Between motor and propeller of a toy quadcopter sits a gear that also carries the propeller. Heights are from the top face of the upper shaft bush, in mm.
- Pinion: 10 teeth, module 0.3, 20°, profile shift +0.3, from 0.1 to 5.4, at 6.00 centres. Ratio 3:1.
- Shaft: 1.47 across, with a knurl of 1.42 over the crests from 2.4 to its end at 5.2. The gear sets 0.15 of play over the bush, which is 3 across; the shaft's head has another 0.15 under the lower bush.
- Propeller: hub rests at 1.8. Its socket is 3.3 across and 10.1 high at the top, with two flats 2.6 apart from 5.8 up. A 1.4 x 4 tapping screw bears at 10.9.
- Peak: 2.7 mN m, 13,000 rpm, 0.28 N of lift.
- Runs dry. Parents change propellers.

Make 400,000 a year.

The piece is gear, thrust face and propeller seat at once, and runs dry. Acetal, injection moulded, does all three.

Thirty teeth with a shift of -0.3 match the pinion at 6.00 mm centres. The face is 1.5 mm wide for a tooth load of 2.7 mN m / 4.5 mm = 0.6 N. The lower tooth tips are bevelled, so they find the pinion's gaps when the gear is pressed down.

The bore guides the plain shaft first, then narrows to 1.32 mm, 0.1 under the knurl. It ends in a floor at 5.2. Pressing stops when the shaft meets it, and that sets the play: 0.15 mm at each end, 0.3 mm in all.

Above the teeth a 3.2 mm spigot fits the propeller with 0.05 mm of play all round. Two flats, 2.5 mm apart, take the torque, so the screw only holds the propeller down. Its hole stops 1 mm above the shaft; the screw reaches 3 mm into it.

The model, in CadQuery:

```python
"""Rotor gear. Heights are above the floor; the top face of the upper shaft bush is at 30."""

import math
import cadquery as cq

DRAFT = 0.6
PILOT_D = 1.1
PRESS = 0.1  # on the diameter: the bore is this much under the knurl's crests
BUSH_D, BUSH_BORE, BUSH_LENGTH = 3, 1.5, 2
UPPER_BUSH = 28
END_PLAY = 0.15
SHAFT_D = BUSH_BORE - 0.03
KNURL_D = 1.42
KNURL_FROM = 32.4
SHAFT_TOP = 35.2
MODULE = 0.3
GEAR_TEETH = 30
SHIFT = 0.3
BACKLASH = 0.09
GEAR_BOTTOM = UPPER_BUSH + BUSH_LENGTH + END_PLAY
GEAR_FACE, TOOTH_LEAD_IN, GEAR_WEB = (30.3, 31.8), 0.3, 1
SPIGOT_D = 3.2
SPIGOT_TOP = 39.9
FLAT_AT = 1.25
FLAT_FROM = 35.6


def turned(outline):
    """A solid of revolution about z, from (radius, height) corners."""
    return cq.Workplane("XZ").polyline(outline).close().revolve(360, (0, 0, 0), (0, 1, 0))


def core_of(outline):
    """The same, filled to the axis."""
    return turned([(0, outline[0][1]), *outline, (0, outline[-1][1])])


def pilot(z, depth):
    """A drafted screw hole with a lead-in, from its mouth at z."""
    return core_of([
        (PILOT_D / 2 + 0.2, z),
        (PILOT_D / 2 + 0.02, z + math.copysign(0.25, depth)),
        (PILOT_D / 2 + 0.02 - abs(depth) * math.tan(math.radians(DRAFT)), z + depth),
    ])


def toothed(teeth, shift, z):
    """The outline of a 20 degree involute wheel with a tooth on +x."""
    pressure = math.radians(20)
    pitch_r = MODULE * teeth / 2
    base = pitch_r * math.cos(pressure)
    root = pitch_r - MODULE * (1.25 - shift)
    tip = pitch_r + MODULE * (1 + shift) - 0.03
    half = (MODULE * (math.pi / 2 + 2 * shift * math.tan(pressure)) - BACKLASH / 2) / (2 * pitch_r)
    involute = lambda angle: math.tan(angle) - angle
    width = lambda r: half + involute(pressure) - involute(math.acos(min(base / r, 1)))
    start = max(base, root + 0.05)
    flank = [root, start, (2 * start + tip) / 3, tip]
    at = lambda r, angle: (r * math.cos(angle), r * math.sin(angle))
    step = 2 * math.pi / teeth
    outline = cq.Workplane("XY", origin=(0, 0, z))
    for k in range(teeth):
        up, down = ([at(r, k * step + way * width(r)) for r in flank] for way in (-1, 1))
        outline = outline.lineTo(*up[0]) if k else outline.moveTo(*up[0])
        outline = (
            outline.lineTo(*up[1])
            .threePointArc(up[2], up[3])
            .lineTo(*down[3])
            .threePointArc(down[2], down[1])
            .lineTo(*down[0])
        )
    return outline.close()


def spigot():
    """The gear's spigot with two flats."""
    radius = SPIGOT_D / 2
    flat = (
        cq.Workplane("XZ")
        .polyline([(FLAT_AT + 0.04, FLAT_FROM), (SPIGOT_D, FLAT_FROM), (SPIGOT_D, SPIGOT_TOP), (FLAT_AT, SPIGOT_TOP)])
        .close()
        .extrude(SPIGOT_D, both=True)
    )
    return (
        core_of([(radius, GEAR_FACE[1]), (radius - 0.08, SPIGOT_TOP - 0.3), (radius - 0.2, SPIGOT_TOP)])
        .cut(flat)
        .cut(flat.mirror("YZ"))
    )


def make_rotor_gear():
    guide, bore = SHAFT_D / 2, (KNURL_D - PRESS) / 2
    tip = MODULE * (GEAR_TEETH / 2 + 1 - SHIFT)
    lead_in = turned([(tip - 2 * TOOTH_LEAD_IN, GEAR_FACE[0]), (tip, GEAR_FACE[0]), (tip, GEAR_FACE[0] + TOOTH_LEAD_IN)])
    shaft_hole = core_of([
        (guide + 0.15, GEAR_BOTTOM),
        (guide, GEAR_BOTTOM + 0.3),
        (guide, KNURL_FROM),
        (bore, KNURL_FROM + 0.3),
        (bore, SHAFT_TOP),
    ])
    return (
        toothed(GEAR_TEETH, -SHIFT, GEAR_FACE[0])
        .extrude(GEAR_FACE[1] - GEAR_FACE[0])
        .cut(lead_in)  # the teeth find the pinion's gaps
        .union(core_of([(BUSH_D / 2 - 0.1, GEAR_BOTTOM), (BUSH_D / 2, GEAR_FACE[0])]))  # thrust face
        .union(spigot())
        .cut(shaft_hole)
        .cut(pilot(SPIGOT_TOP, SHAFT_TOP + GEAR_WEB - SPIGOT_TOP))
    )


result = make_rotor_gear()
```
